Each driven wheel of a 42 kg indoor robot moves up and down on two upright shafts, pressed to the floor by a spring. This part joins axle, shafts and spring. 400 a year.

Datum: the chassis plate's top, midway between the shafts; heights with the robot on level floor.

- Shafts: 12 mm, 80 mm apart fore and aft. Each runs in a bought ball bush, 21 x 57 mm, 657 N.
- Axle: 16 mm with a flat below, 14 mm over the flat, centre 10 mm up, pointing outward. A steel cap, 30 x 42 x 8 mm, clamps it from below with four M5 screws on 16 x 28 mm.
- Spring: 20 mm outside, 49 mm long as fitted, upper end at 76.5 mm.
- Travel: 7 mm up to a bridge at 75 mm, 8 mm down to the plate. Both stops act on this part. The plate is open under the axle's cap, 48 mm fore and aft, from 20 mm inboard out to the wheel.
- Room: 16 mm outboard to a brake, 17 mm inboard.
- Tyre: up to 175 N, 53 mm outboard. Motor torque: 12 N·m.

The two stops fix the height: from 8 mm above the plate to 7 mm below the bridge leaves a block of 60 mm. It is 30 mm wide for the room beside the brake, and 110 mm long, which leaves 4.5 mm of wall around each bush. Sawn 6061-T6 flat bar, milled in two set-ups, needs no tooling.

From above come the bush bores, 21.03 mm and 57 mm deep, for retaining compound. Below them 14 mm holes pass the shafts and leave a 3 mm land under each bush. The tyre's 175 N x 53 mm is 9.3 N·m, so 4.6 N·m a bush. The motor's 12 N·m is 141 N at the tyre's foot, 114.5 mm below the bushes' middle, and adds 8.1 N·m a bush fore and aft. With the thrust itself and its twist about the shafts, that puts about 380 N on each half of a bush, taken as 28.5 mm apart. A long bush of this size bears 1200 N at rest, or 600 N a half, so it holds the motor's peak.

The spring drops into a 21 mm pocket, 40.5 mm deep, which fits its length between the shafts. From below, a round seat takes the upper part of the axle. The axle stands 4 mm proud of the underside, so the cap clamps the axle's flat and never touches the block. The flat then holds the motor's torque.

The part in build123d (millimetres):

```python
"""Wheel carrier. Built on its underside: a seat for the axle, and from above a bore for each ball bush and a pocket for the spring."""

from build123d import *

WHEEL_D = 170
AXLE_Z = WHEEL_D / 2
CHASSIS_Z = 70
CHASSIS_T = 5
FLOOR_Z = CHASSIS_Z + CHASSIS_T
AXLE_D = 16
WHEEL_UP, WHEEL_DOWN = 7, 8  # the crest and the foot of a 1:12 ramp take 6.7 mm at most, the castors on a 10 mm sill 5.8 mm
CARRIER_W = 30
CARRIER_L = 110
CARRIER_H = 60
CARRIER_Z = FLOOR_Z + WHEEL_DOWN
GUIDE_D = 12
GUIDE_PITCH = 80
GUIDE_L = WHEEL_DOWN + CARRIER_H + WHEEL_UP
BUSH_D, BUSH_L, BUSH_PLAY = 21, 57, 0.03  # long linear ball bush LM12LUU, set with retaining compound
BRIDGE_Z = FLOOR_Z + GUIDE_L
SPRING_SEAT = 1.5
CAP_PITCH_X = 16
CAP_PITCH_Y = 28
CAP_TAP = 16
SPRING_D = 20
SPRING_L = 49
SPRING_Z = BRIDGE_Z + SPRING_SEAT - SPRING_L
ON_Z = (Align.CENTER, Align.CENTER, Align.MIN)


def rounded(w, h, r, x=0, y=0):
    """A rounded rectangle, slot or circle."""
    with BuildSketch() as outline:
        with Locations((x, y)):
            if 2 * r < min(w, h):
                RectangleRounded(w, h, r)
            elif w == h:
                Circle(w / 2)
            else:
                SlotOverall(max(w, h), min(w, h), rotation=90 * (h > w))
    return outline.sketch


def grid(pitch_x, pitch_y, x=0, y=0):
    return [(x + i * pitch_x / 2, y + j * pitch_y / 2) for i in (1, -1) for j in (1, -1)]


SIDES = (1, -1)


def pierce(spots, d, deep=100):
    """Holes through the piece that is being built, at places or at points of the plan."""
    with BuildPart() as drills:
        with Locations(*spots):
            Cylinder(d / 2, 2 * deep)
    return drills.part


GUIDES, CAP_HOLES = [(0, s * GUIDE_PITCH / 2) for s in SIDES], grid(CAP_PITCH_X, CAP_PITCH_Y)  # from a carrier's middle
SHAFT_WAY = GUIDE_D + 2
SPRING_BORE = SPRING_D + 1
AXLE_SEAT = AXLE_D + 0.05

with BuildPart() as carrier:
    Box(CARRIER_W, CARRIER_L, CARRIER_H, align=ON_Z)
    with BuildSketch(Plane.YZ):
        add(rounded(AXLE_SEAT, 2 * AXLE_SEAT, AXLE_SEAT, 0, AXLE_Z - CARRIER_Z - AXLE_SEAT / 2))
    extrude(amount=CARRIER_W, both=True, mode=Mode.SUBTRACT)
    with Locations((0, 0, CARRIER_H)):
        Hole(SPRING_BORE / 2, CARRIER_Z + CARRIER_H - SPRING_Z)
        with Locations(*GUIDES):
            CounterBoreHole(SHAFT_WAY / 2, (BUSH_D + BUSH_PLAY) / 2, BUSH_L)
    chamfer(carrier.edges().filter_by(GeomType.CIRCLE).group_by(Axis.Z)[-1], 0.5)
    add(pierce(CAP_HOLES, 5, CAP_TAP), mode=Mode.SUBTRACT)  # M5

result = carrier.part
```
